The three limbs of a 1000 kVA, 50 Hz transformer core stand 525 mm apart, and this member closes their magnetic path at the bottom. Each limb's sheets are 170 mm wide over the middle 216 mm of depth, then 160, 130, 110 and 90 mm wide out to depths of 244, 266, 274 and 282 mm. The outer limbs end in 45° mitres and the middle one in a 90° point that reaches this member's axis. Supports 100 mm wide and 216 mm deep carry it from below, 410 mm either side of the middle, and clamps squeeze its front and rear faces. The windings have 15.4 V a turn, the whole transformer may lose 2000 W unloaded, and 300 are built a year.

Low loss without load asks for moderate flux density and a path that follows the grain of the steel. The yoke is stacked from sheared sheets of grain-oriented steel, 0.27 mm thick.

It repeats the limbs' five widths and depths, so each sheet meets one of its own width. The section is 45,660 mm², of which 97% is steel, and the flux density is 15.4/(4.44 x 50 x 0.0443) = 1.57 T.

The ends are cut at 45°, because flux that turned a square corner would run across the grain. A 90° notch, 85 mm deep in the widest sheets, takes the middle limb's point and leaves each sheet in one piece. The joints shift by 4 mm at a time over five steps, with two sheets to a step, so the flux can pass each gap through neighbouring sheets.

There are no bolt holes: one of 20 mm would raise the density to 1.57 x 170/150 = 1.78 T. The widest packet gives a flat underside 216 mm deep for the supports.

CAD program (CadQuery, mm):

```python
"""Lower yoke."""

import cadquery as cq

PITCH = 525
CORE_STEPS = [(170, 108), (160, 122), (130, 133), (110, 137), (90, 141)]
CORE_W, MAIN_PACKET_Y = CORE_STEPS[0]
CORE_LAPS = (0, 4, 8, -8, -4)
BOOK_T = 12  # the solid shows one step for each book of about 44 sheets; the real stack has one for every two sheets
CORE_BOOKS = [(CORE_W, y) for y in range(BOOK_T, MAIN_PACKET_Y + 1, BOOK_T)] + CORE_STEPS[1:]


def yoke_sheet(h, lap):
    return [(lap - PITCH - h, -h), (lap + PITCH + h, -h), (lap + PITCH - h, h), (lap + h, h), (lap, 0), (lap - h, h), (lap - PITCH + h, h)]


faces = [0] + [depth for _, depth in CORE_BOOKS]
stack = cq.Workplane("XZ")
for k, (width, depth) in enumerate(CORE_BOOKS):
    book = (
        cq.Workplane("XZ")
        .workplane(offset=faces[k])
        .polyline(yoke_sheet(width / 2, CORE_LAPS[k % len(CORE_LAPS)]))
        .close()
        .extrude(depth - faces[k])
    )
    stack = stack.union(book)

result = stack.mirror("XZ", union=True)
```
